Hung under its motor, this propeller turns anticlockwise seen from above and lifts a quarter of a 138 g indoor quadcopter: 0.34 N at 14,700 rpm, with peaks of 0.75 N at 22,000 rpm and 6 mN m. From the motor's face (z = 0, air below), a 1.5 mm shaft stands out 3.7 mm, with two M2 threads 5 mm apart, one each side; a fixed tube lies 2.2 mm inside the face, and no screw may touch it. Only a boss 7.8 mm across reaches that face; the turning bell round it, 15.5 mm across, stands at least 0.7 mm higher, and the fixed arm with its leads 8 mm higher. Out to the side, the nearest fixed part is 43 mm from the axis. It may strike things, and a mirrored version is fitted beside it, so crews must be able to tell them apart; 10,000 a year.

Blades that may hit something should bend before they break, so I use unfilled nylon, moulded in a two-plate tool. The diameter is 80 mm, which leaves 3 mm to the nearest part at the side. The leading edges rise to 0.4 mm above z = 0 at the bell's rim, under its 0.7 mm, and to 1.4 mm at 14 mm radius, where only the arm lies above, 6.6 mm clear. The blade angle falls from 32° at the root to 11° at the tip, and the chord is widest, 10.6 mm, at 14 mm radius. Edges are blunted to 0.6 mm so that the melt fills them.

At 22,000 rpm a blade of 0.32 g, centred 20 mm out, pulls 0.00032 × 0.02 × 2304² = 34 N. Over about 6.5 mm² just outside the hub that is 5 MPa, and lift adds about 0.38 × 23 / 1.2 = 7 MPa of bending.

The hub is 9.2 mm across and 4.5 mm high. Two M2 x 6 screws then engage 1.5 mm and end 0.7 mm short of the fixed tube. Two pockets from the seat thin the hub between the screws. An arrow sunk in its lower face shows the way it turns.

The part in FreeCAD (millimetres):

```python
"""Propeller CCW."""

import math
import FreeCAD as App
import Part
from FreeCAD import Vector

M2_CLEAR = 2.2
SHAFT_D = 1.5
PROP_D = 80
PROP_HUB_D = 9.2
PROP_HUB_H = 4.5
PROP_SCREW_SPAN = 5
HUB_CORE, HUB_CORE_R = (3, 1.7, 3.3), 2.7
HUB_ARROW, HUB_ARROW_H = ((-1.2, -2.2), (-1.2, -4), (1.4, -3.1)), 0.3  # the way that it turns
BLADE = (  # radius, chord, angle, thickness, sweep, height of the chord's middle
    (2.2, 4.4, 32, 1.9, 0, -2), (5, 5.8, 32, 1.7, 0, -2), (9, 8.6, 30, 1.4, 0, -1.5), (14, 10.6, 26, 1.3, 0, -1.2),
    (20, 10.2, 20, 1.2, 0.3, -1.1), (27, 8.5, 16, 1.1, 0.6, -1), (33, 6.9, 13, 1, 0.8, -0.9), (37, 5.4, 12, 0.9, 0.6, -0.8), (PROP_D / 2, 2.4, 11, 0.8, -0.2, -0.8))
BLADE_EDGE = 0.6  # blunt edges that the melt can fill


def outline(points, z):
    """A flat face through corner points."""
    corners = [Vector(x, y, z) for x, y in points]
    return Part.Face(Part.makePolygon(corners + corners[:1]))


def blade_station(row, hand):
    """Trailing and leading edge of one section of the blade on +x, and half the land that blunts them, square to the chord."""
    radius, chord, angle, _, sweep, height = row
    middle = Vector(radius, hand * sweep, height)
    half = Vector(0, hand * math.cos(math.radians(angle)), math.sin(math.radians(angle))) * (chord / 2)
    return middle - half, middle + half, Vector(hand, 0, 0).cross(half).normalize() * (BLADE_EDGE / 2)


def blade(hand):
    sections = []
    for row in BLADE:
        trail, lead, land = blade_station(row, hand)
        camber, thickness, up = 0.03 * row[1], row[3], Vector(0, 0, 1)
        skins = []
        for way in (1, -1):
            curve = Part.BSplineCurve()
            curve.interpolate(
                Points=[trail + land * way, trail + (lead - trail) * 0.6 + up * (camber + way * thickness / 2), lead + land * way],
                Parameters=[0, 0.6, 1])
            skins.append(curve.toShape())
        sections.append(Part.Wire([
            skins[0],
            Part.LineSegment(lead + land, lead - land).toShape(),
            skins[1],
            Part.LineSegment(trail - land, trail + land).toShape()]))
    return Part.makeLoft(sections, True, False, False, 8)


def slot(half, radius, y, z):
    """A slot along x, with its end centres at -half and half."""
    return Part.Wire([
        Part.LineSegment(Vector(-half, y - radius, z), Vector(half, y - radius, z)).toShape(),
        Part.Arc(Vector(half, y - radius, z), Vector(half + radius, y, z), Vector(half, y + radius, z)).toShape(),
        Part.LineSegment(Vector(half, y + radius, z), Vector(-half, y + radius, z)).toShape(),
        Part.Arc(Vector(-half, y + radius, z), Vector(-half - radius, y, z), Vector(-half, y - radius, z)).toShape()])


hand = 1
origin, up = Vector(0, 0, 0), Vector(0, 0, 1)
seat = Vector(0, 0, -PROP_HUB_H)

prop = Part.makeCone(PROP_HUB_D / 2, PROP_HUB_D / 2 - 0.05, PROP_HUB_H, seat)
wing = blade(hand)
prop = prop.fuse([wing, wing.rotated(origin, up, 180)]).removeSplitter()

cuts = [
    Part.makeCylinder(SHAFT_D / 2 + 0.02, PROP_HUB_H, seat),  # standard face: 1.5 shaft, two M2 at 5 mm
    Part.makeCone(SHAFT_D / 2 - 0.1, SHAFT_D / 2 + 0.2, 0.3, Vector(0, 0, -0.3))]
for x in (PROP_SCREW_SPAN / 2, -PROP_SCREW_SPAN / 2):
    cuts.append(Part.makeCylinder(M2_CLEAR / 2, PROP_HUB_H, Vector(x, 0, -PROP_HUB_H)))

# cored out from the seat
length, width, depth = HUB_CORE
half = (length - width) / 2
draft = depth * math.tan(math.radians(1))
core = Part.makeLoft([slot(half, width / 2, HUB_CORE_R, 0), slot(half, width / 2 - draft, HUB_CORE_R, -depth)], True, True)
cuts += [core, core.rotated(origin, up, 180)]

cuts.append(outline(HUB_ARROW, -PROP_HUB_H).extrude(Vector(0, 0, HUB_ARROW_H)))

for tool in cuts:
    prop = prop.cut(tool)

result = prop.removeSplitter()
Part.show(result)
```
